This is the swinging jaw of a hydraulic rail clamp. It turns on a 35 mm pin between side plates 48 mm apart, in two flanged bushes of 45 mm seat diameter and 17.5 mm seat length, with flanges 58 mm across and 3.5 mm thick; the width over the flanges is to be 45 mm. A 25 mm thick drive arm joins its back. After 46 degrees of closing, the near face of a 15 mm rail web stands upright 72 mm in front of the pivot, and the far side of the rail's 63 to 70 mm wide head rests on a fixed lip 169 mm below the pivot. It must carry the near side of the head and press the web with 46 kN at 210 bar. Expect ballast, rain and hand greasing. Yearly need: 50.

Stones and rail edges call for wear plate, here 450 HB and 40 mm thick, flame cut to outline. The bush seat is bored after the arm is welded on, so welding can't pull it out of line.

The gripping face is cut at the angle that brings it upright after 46 degrees, so it lies flat on a 15 mm web. Its lip ends up about 165 mm below the pivot, under the head, and the tip is rounded to 3 mm. The throat curves round the head. Its most strained section, near the boss, is about 73 mm wide; 46 kN acting about 108 mm off gives 5.0 kN m, or roughly 140 MPa without help from the arm.

A boss of 58 mm radius surrounds the bushes. Spot faces 60 mm across and 1 mm deep give machined seats 38 mm apart, so the flanges measure 45 mm over all. A tapped grease way in the boss's edge leads to the gap between the bushes.

The model, in OpenSCAD:

```openscad
// Hook, drawn with the jaw open and its pivot at the origin; it closes anticlockwise.

$fn = 192;
eps = 0.01;

LEAD_IN = 0.5;
CORNER_R = 8;
HOOK_T = 40;
HOOK_BOSS_R = 58;
HOOK_BACK = [-124, -59];
HOOK_BELLY = [-141, -128];
HOOK_TIP = [-104, -202];
HOOK_LIP = [-68, -167];  // the face from lip to tip lies flat on a web of 15
HOOK_NOTCH = [-89, -139];
HOOK_THROAT = [-55, -85];
HOOK_THROAT_ANGLE = -75;
HOOK_TIP_R = 3;
PIVOT_SEAT_D = 45;
PIVOT_FLANGE_D = 58;
FLANGE_SINK = 1;  // the flanges lie on spot faces, so the width over them is a machined one
FLANGE_PLAY = 2;
NIPPLE_THREAD = 6;  // DIN 71412 A, M6
NIPPLE_TAP_L = 8;
GREASE_D = 5;
GREASE_END = 10;
PIVOT_NIPPLE_ANGLE = 25;


function polar(radius, angle, centre = [0, 0]) = centre + radius * [cos(angle), sin(angle)];

function bearing(v) = atan2(v.y, v.x);

function unit(v) = v / norm(v);

function left(v) = unit([-v.y, v.x]);

// Where a line from a point touches a circle; side 1 lies anticlockwise of the point.
function tangent(point, centre, radius, side) =
    polar(radius, bearing(point - centre) + side * acos(radius / norm(point - centre)), centre);

// The centre of the circle through three points.
function circle_centre(a, b, c) =
    let (u = b - a, v = c - a)
    a + [v.y * (u * u) - u.y * (v * v), u.x * (v * v) - v.x * (u * u)] / (2 * cross(u, v));

// Points of an arc about a centre; way 1 runs anticlockwise, -1 clockwise.
function arc(centre, start, end, way = 1) =
    let (
        a = bearing(start - centre),
        sweep = (way * (bearing(end - centre) - a) + 720) % 360,
        steps = max(6, ceil($fn * sweep / 360))
    )
    [for (i = [0:steps]) polar(norm(start - centre), a + way * sweep * i / steps, centre)];

// The centre of a fillet between two lines that meet in a corner.
function line_fillet(corner, p, q, r) =
    let (a = unit(p - corner), b = unit(q - corner))
    corner + r * (a + b) / abs(cross(a, b));

// The centre of a fillet inside a circle, left of the line that enters it at the corner.
function arc_fillet(corner, p, centre, r) =
    let (
        u = unit(p - corner),
        w = corner + r * left(u) - centre,
        reach = norm(corner - centre) - r
    )
    centre + w - u * (w * u + sqrt(pow(w * u, 2) - w * w + reach * reach));

module bush_bore(d, flange, thickness) {
    // A bored seat for two bushes, with a lead-in at each end and a spot face for each flange.
    half = thickness / 2;
    floor_z = half - FLANGE_SINK;
    spot_r = (flange + FLANGE_PLAY) / 2;
    rotate_extrude()
        polygon([
            [0, -half - eps], [spot_r, -half - eps], [spot_r, -floor_z],
            [d / 2 + LEAD_IN, -floor_z], [d / 2, LEAD_IN - floor_z],
            [d / 2, floor_z - LEAD_IN], [d / 2 + LEAD_IN, floor_z],
            [spot_r, floor_z], [spot_r, half + eps], [0, half + eps]
        ]);
}

module hook_outline() {
    back = tangent(HOOK_BACK, [0, 0], HOOK_BOSS_R, -1);
    throat = polar(HOOK_BOSS_R, HOOK_THROAT_ANGLE);

    belly_c = circle_centre(HOOK_BACK, HOOK_BELLY, HOOK_TIP);
    throat_c = circle_centre(HOOK_NOTCH, HOOK_THROAT, throat);
    tip_c = arc_fillet(HOOK_TIP, HOOK_LIP, belly_c, HOOK_TIP_R);
    lip_c = line_fillet(HOOK_LIP, HOOK_TIP, HOOK_NOTCH, CORNER_R);
    notch_c = arc_fillet(HOOK_NOTCH, HOOK_LIP, throat_c, CORNER_R);

    belly_end = tip_c + HOOK_TIP_R * unit(tip_c - belly_c);
    throat_start = notch_c + CORNER_R * unit(notch_c - throat_c);

    polygon(concat(
        arc(belly_c, HOOK_BACK, belly_end),
        arc(tip_c, belly_end, tip_c - HOOK_TIP_R * left(HOOK_LIP - HOOK_TIP)),
        arc(lip_c, lip_c - CORNER_R * left(HOOK_LIP - HOOK_TIP), lip_c - CORNER_R * left(HOOK_NOTCH - HOOK_LIP)),
        arc(notch_c, notch_c - CORNER_R * left(HOOK_LIP - HOOK_NOTCH), throat_start, -1),
        arc(throat_c, throat_start, throat, -1),
        arc([0, 0], throat, back)
    ));
}

module grease_way(radius, angle) {
    // A tapped hole for the nipple and a drilling with a 140 degree point.
    depth = radius - GREASE_END;
    rotate([0, 0, angle])
        translate([radius, 0, 0])
            rotate([0, -90, 0])
                rotate_extrude()
                    polygon([
                        [0, -2], [NIPPLE_THREAD / 2, -2], [NIPPLE_THREAD / 2, NIPPLE_TAP_L],
                        [GREASE_D / 2, NIPPLE_TAP_L], [GREASE_D / 2, depth],
                        [0, depth + GREASE_D / 2 * tan(20)]
                    ]);
}

difference() {
    linear_extrude(height = HOOK_T, center = true)
        hook_outline();
    bush_bore(PIVOT_SEAT_D, PIVOT_FLANGE_D, HOOK_T);
    grease_way(HOOK_BOSS_R, PIVOT_NIPPLE_ANGLE);
}
```
